We need the hollow input shaft of a robot's swing reducer. It turns at 1,600 rpm round a fixed cable tube and passes 8 N m at the peak from a belt pulley to the wave generator.

From the lower bearing's bottom face, going up:
- 0 to 7 mm: a bearing's outer ring, 47 mm outside. Its inner ring sits on the fixed tube.
- 14 to 30 mm: wave generator, bore 45 mm, with a keyway 6 mm wide and 1.7 mm deep.
- 30 to 48 mm: hardened seal sleeve, bore 45 mm.
- 48 to 55 mm: a bearing's inner ring, bore 45 mm.
- 55 to 116 mm: pulley, bore 45 mm, with an M6 set screw at 109 mm, opposite the key.

The tube is 35 mm thick up to 9 mm and 34.6 mm above. Screw heads stand 3 mm below the datum. The lower end runs in grease. Yearly need: 300.

The two bearings sit on opposite sides of the wave generator, 48 mm apart, so the shaft needs a bell at its foot and a plain journal above. I turn it from C45 and grind the journals. It needs no hardening, because the seal runs on its own sleeve.

The bell is 55 mm outside with a 47 mm seat, 7 mm deep. Its top, at 14 mm, is the shoulder on which wave generator, sleeve, bearing and pulley stack up. Under the first two the shaft measures 45.02 mm for a light press; above them it is 45 mm.

A 36 mm bore clears the fixed tube by 0.7 mm all round and leaves a wall of 4.5 mm. A standard deep keyway would eat most of that, so I use a low key, 6 x 4 x 12 mm. Its keyway is 2.5 mm deep and leaves 2 mm of metal. A flat 1 mm deep takes the pulley's set screw.

The part in CadQuery (millimetres):

```python
"""Swing shaft, with Z up its axis; the lower bearing's bottom face, the brief's datum, lies at z = 224."""

import cadquery as cq

EDGE = 0.5                  # lead-in on turned edges
KEYED = 0.02                # interference under a keyed hub

BELL_Z = 224
SNAP_RING_Z = 272
WAVE_Z = 238
SWING_SCREW_Z = 333
SWING_SHAFT_D = 45
SWING_KEY_Z = 246

top = SWING_SCREW_Z + 7
shaft_r = SWING_SHAFT_D / 2
keyed_r = (SWING_SHAFT_D + KEYED) / 2

# The half section (radius, z), with a lead-in on every outer corner
profile = [
    (27.5 - EDGE, BELL_Z), (27.5, BELL_Z + EDGE),
    (27.5, WAVE_Z - EDGE), (27.5 - EDGE, WAVE_Z),
    (keyed_r, WAVE_Z), (keyed_r, SNAP_RING_Z),
    (shaft_r, SNAP_RING_Z),
    (shaft_r, top - EDGE), (shaft_r - EDGE, top),
    (18 + EDGE, top), (18, top - EDGE),
    (18, BELL_Z + 10 + EDGE), (18 + EDGE, BELL_Z + 10),
    (21.5, BELL_Z + 10),
    (21.5, BELL_Z + 7 + EDGE), (21.5 + EDGE, BELL_Z + 7),
    (23.5, BELL_Z + 7),
    (23.5, BELL_Z + EDGE), (23.5 + EDGE, BELL_Z),
]

piece = cq.Workplane("XZ").polyline(profile).close().revolve(360, (0, 0, 0), (0, 1, 0))

keyway = (
    cq.Workplane("YZ", origin=(shaft_r + 0.5 - 3, 0, SWING_KEY_Z))
    .slot2D(12, 6, 90)
    .extrude(3)
)

flat = (
    cq.Workplane("YZ", origin=(1 - shaft_r - 2, 0, SWING_SCREW_Z))
    .rect(28, 10)
    .extrude(2)
)

result = piece.cut(keyway).cut(flat)
```
